In a turnable ultra-high-vacuum flange, this part presses a standard knife edge into a copper gasket and joins the flange to its tube. Measured from the flange's sealing face, the edge lies 0.65 ±0.05 mm back on a 41.9 mm circle, with a 20 degree outer flank and an inner floor at 1.2 mm; a loose clamp ring surrounds the part with a 48.35 mm recess (0.3 mm mouth chamfer, 0.2 mm corner radius) and pushes with 48 kN on its back through a shoulder at 7.7 ±0.02 mm, open inside 43.2 mm; and the 304L tube, 41.275 mm outside with a 1.6 mm wall, ends at 5.3 mm in a spigot 40.9 mm across and 3 mm long. The ring must turn by hand and slide on from behind though it hangs 0.86 mm low, in service from -196 to 450 °C, and 2,000 are needed a year.

The part must seal, weld to the tube and guide the ring. I turn it from hollow bar in the tube's 304L, and cut the knife edge last so that nothing grips it.

- **Height:** 7.7 - 0.65 = 7.05 mm. Held to ±0.02 mm, it keeps the tip within ±0.04 mm.
- **Outside:** 48.2 mm, for 0.15 mm of play. The rear rim tapers 0.5 mm a side over 3 mm. Half the play, the ring's chamfer and the taper pick up 0.875 mm, just more than the ring hangs on a tube of nominal size. Stock tube may be 0.25 mm under, and the ring then hangs 0.99 mm and catches. So I ask the ring's designer to shrink its bore from 43 to 42.5 mm, which cuts that to 0.74 mm and still leaves almost 1 mm of play on a tube 0.25 mm over. The 2.9 mm land that remains is 48.29 mm across its diagonal and cannot wedge.
- **Back:** flat out to 47.2 mm, so 284 mm² carries 48 kN at 169 MPa. That is about yield at 20 °C, with no margin. The smaller ring bore brings it to 151 MPa, but at 450 °C 304L yields near 100 MPa, so the back is still half as much again over yield and can bed in during a bake. The bolts must be tightened again, cold, after the first one.
- **Socket:** 41 mm across and 2.4 mm deep, which centres the spigot. The 38.075 mm bore matches the tube's, and its edge in the socket stays square for a seam from inside, which leaves the crevice open to air.

The part in CadQuery (millimetres):

```python
"""Insert. Carries the knife edge that bites into the gasket. Its bore is the tube's nominal one.

Z counts from the knife tip towards the tube; the flange's sealing face is at Z = -0.65.
"""

from math import radians, tan
import cadquery as cq

RECESS_D = 48.35  # 48.3 to 48.4; centres the insert and the copper gasket
RECESS_DEPTH = 7.7  # to the shoulder that clamps the insert
KNIFE_D = 41.9
KNIFE_DEPTH = 0.65  # +-0.05
FLOOR_DEPTH = 1.2  # inside the knife edge
SEAL_ANGLE = 20  # outer flank to the face
INNER_ANGLE = 15  # inner flank to the axis
TUBE_D = 41.275
TUBE_WALL = 1.6  # as stocked; the insert's bore follows it
TUBE_SEAT = 5.3  # sealing face to the socket's floor
SOCKET_D = 41  # under the smallest stock tube, so that the spigot cleans up
BORE = TUBE_D - 2 * TUBE_WALL
RING_PLAY = 0.15  # on the diameter
TAPER = 0.5  # a side, at the back; picks up a ring that hangs on a level tube
TAPER_L = 3  # leaves a land too short to wedge in the recess
INSERT_D = RECESS_D - RING_PLAY
BACK_D = INSERT_D - 2 * TAPER
INSERT_H = RECESS_DEPTH - KNIFE_DEPTH
SOCKET_DEPTH = RECESS_DEPTH - TUBE_SEAT
FLANK_H = (INSERT_D - KNIFE_D) / 2 * tan(radians(SEAL_ANGLE))
FLOOR_H = FLOOR_DEPTH - KNIFE_DEPTH
FLOOR_D = KNIFE_D - 2 * FLOOR_H * tan(radians(INNER_ANGLE))
EDGE_BREAK = 0.2
ROOT_R = 0.2  # turned inside corners


def circles(body, diameter):
    """The round edges of that diameter, lowest first."""
    rounds = body.edges("%CIRCLE").filter(lambda edge: abs(2 * edge.radius() - diameter) < 0.001)
    return sorted(rounds.vals(), key=lambda edge: edge.Center().z)


# Ring with the ISO 3669 40CF knife edge and a tapered rear rim
ring = (
    cq.Workplane("XZ")
    .polyline([(BORE / 2, FLOOR_H), (FLOOR_D / 2, FLOOR_H), (KNIFE_D / 2, 0), (INSERT_D / 2, FLANK_H),
               (INSERT_D / 2, INSERT_H - TAPER_L), (BACK_D / 2, INSERT_H), (BORE / 2, INSERT_H)])
    .close()
    .revolve(360, (0, 0, 0), (0, 1, 0))
)
# Tube socket; its inner edge stays square for the weld
ring = ring.faces(">Z").workplane(origin=(0, 0, 0)).hole(SOCKET_D, SOCKET_DEPTH)
ring = ring.newObject([circles(ring, SOCKET_D)[0], circles(ring, FLOOR_D)[0]]).fillet(ROOT_R)
ring = ring.newObject([circles(ring, SOCKET_D)[-1], circles(ring, BORE)[0]]).chamfer(EDGE_BREAK)

result = ring
```
